This tube carries a temperature sensor into the sample, next to a pH electrode, and keeps it dry. Yearly need is 6,000.

Heights are in mm from the top face of the holder that it hangs in. The holder's hole is 4.3 across at its narrowest. Above the face, a grip is cemented over the tube up to height +18.

The sensor is a glass bead 3.1 across and 7 long. It sits at the closed lower end, which is shut by a welded disc 0.5 thick. The electrode's liquid contact is at -112, and the whole bead must lie below it.

At the holder's lowest position the bench is at -127, and a beaker's glass bottom takes about 2 of that. Samples are watery, often salty, from 0 to 80 C. The tube is rinsed and blotted between samples, and the reading should settle quickly.

Salt water decides the material: 316 stainless resists chlorides better than 304, and its smooth surface rinses clean. Drawn tube comes ready in this size, so the part is only cut to length.

The diameter lies between the 3.1 mm bead and the 4.3 mm hole. Tube of 4 mm with a 0.4 mm wall has a 3.2 mm bore, so the bead slides in with 0.1 mm to spare and lies close to the metal. Close contact and a thin wall let the reading settle quickly.

For the length I put the closed end at -123. That is 4 mm above the bench, or 2 mm above a beaker's bottom. The bead then fills -122.5 to -115.5, all of it below the electrode's contact at -112. The disc takes the last 0.5 mm, so the tube runs from -122.5 to +18 and is cut to 140.5 mm. Both ends are cut square.

The model, in OpenSCAD:

```openscad
// Sheath.

$fn = 96;

SHEATH_D = 4;
SHEATH_WALL = 0.4;
SHEATH_LEN = 123;
SHEATH_TOP = 18;
TIP_T = 0.5;

eps = 0.01;

d = SHEATH_D;
bore = SHEATH_D - 2 * SHEATH_WALL;
z0 = TIP_T - SHEATH_LEN;
z1 = SHEATH_TOP;

difference() {
    translate([0, 0, z0])
        cylinder(d = d, h = z1 - z0);
    translate([0, 0, z0 - eps])
        cylinder(d = bore, h = z1 - z0 + 2 * eps);
}
```
